Each camera lens looks out through a round glass window, 61 mm across and 2 mm thick, and needs a ring to hold that window in the faceplate. Measured inward from the front surface, the faceplate is 7.7 mm thick. Its bore is 67 mm, opening to 72 mm from 5.5 mm depth to the back. Behind it a soft gasket with a 52 mm hole presses forward on ring and glass.

The lens sees 47° off its axis at the picture's corners, and nothing may cut into that. Flash lamps stand close round the opening, so stray reflections matter. The glass is bonded in and has to keep out hose water. Two go into each camera: 200 a year.

Everything here is round and thin, so the ring is turned from 6061-T6 in one piece. A 71 mm flange, 2.2 mm thick, sits in the wider part of the bore. It can't come out forward, and the gasket holds it from behind without screws. The body is 66.6 mm, 0.4 mm under the bore.

From the back, a 63 mm recess 2 mm deep takes the window flush, with 1 mm all round for sealant. The glass rests on a ledge that reaches in to 52 mm, the same as the gasket's hole, for a bonding width of 4.5 mm.

In front of the ledge the ring opens as a cone, from 52 to 64 mm over 4.7 mm. That is 52° off the axis, so a 47° ray that clears the ledge clears the rest. Black anodising keeps the cone from throwing lamp light into the lens.

The part in build123d (millimetres):

```python
"""Lens surround."""

from build123d import *

LEAD_IN = 0.5
FACE_T = 7.7
LENS_OPENING = 67
SURROUND_FLANGE_D, SURROUND_STEP, SURROUND_PLAY = 71, 5.5, 0.4
SURROUND_MOUTH_D, APERTURE_D = 64, 52
WINDOW_D, WINDOW_T, WINDOW_ROOM = 61, 2, 1


def half_section(*points):
    with BuildSketch(Plane.XZ) as section:
        Polygon(*points, align=None)
    return section.sketch


outer, seat_r, seat_z = (LENS_OPENING - SURROUND_PLAY) / 2, WINDOW_D / 2 + WINDOW_ROOM, FACE_T - WINDOW_T
with BuildPart() as ring:
    revolve(half_section((SURROUND_MOUTH_D / 2, 0), (outer - LEAD_IN, 0), (outer, LEAD_IN), (outer, SURROUND_STEP), (SURROUND_FLANGE_D / 2, SURROUND_STEP),
                         (SURROUND_FLANGE_D / 2, FACE_T), (seat_r, FACE_T), (seat_r, seat_z), (APERTURE_D / 2, seat_z), (APERTURE_D / 2, seat_z - 1)), Axis.Z)

result = ring.part
```
